On the journal of a ball screw, two bearing inner rings and a 4 mm spacer of 11.5 mm outside diameter must be clamped against a shoulder and stay clamped while the screw reverses under 505 N. The journal carries an M8 x 1 thread. Measured from the spacer's face, a coupling begins at 9 mm. All of this turns inside a 24 mm bore, open toward the motor while the part is tightened and with a window above through which a small key can reach it afterwards. The thread must survive being undone for a bearing change. Yearly number: 500.

Only a socket can get down the 24 mm bore, so the nut is a plain hexagon. At 14 mm across flats its corners measure 16.2, which leaves 3.9 mm all round for the socket's wall. Hexagon bar in C45 gives the flats without milling.

Its bearing face and thread are cut in one chucking, because a face out of square would bend the journal. It is 8 long, leaving 1 mm to the coupling. At 2.5 N m it clamps with about 2.5 / (0.2 x 0.008) = 1,560 N, three times the thrust.

Reversing could still work it loose. An M3 hole through the middle of one flat takes a set screw with a brass tip, turned through the window; brass holds the thread without marking it.

The part in CadQuery (millimetres):

```python
"""Lock nut."""

import math

import cadquery as cq

FIXED_BEARING = (8, 22, 7)  # 708-2RZ sealed angular contact: bore, outside, width
LOCK_NUT_AF, LOCK_NUT_L = 14, 8  # M8 x 1
SET_SCREW_D = 3


nut = (
    cq.Workplane("XY")
    .polygon(6, LOCK_NUT_AF / math.cos(math.pi / 6))
    .circle(FIXED_BEARING[0] / 2)  # M8 x 1
    .extrude(LOCK_NUT_L)
    .faces(">Y")
    .workplane(centerOption="CenterOfMass")
    .hole(SET_SCREW_D, LOCK_NUT_AF / 2)
)

result = nut
```
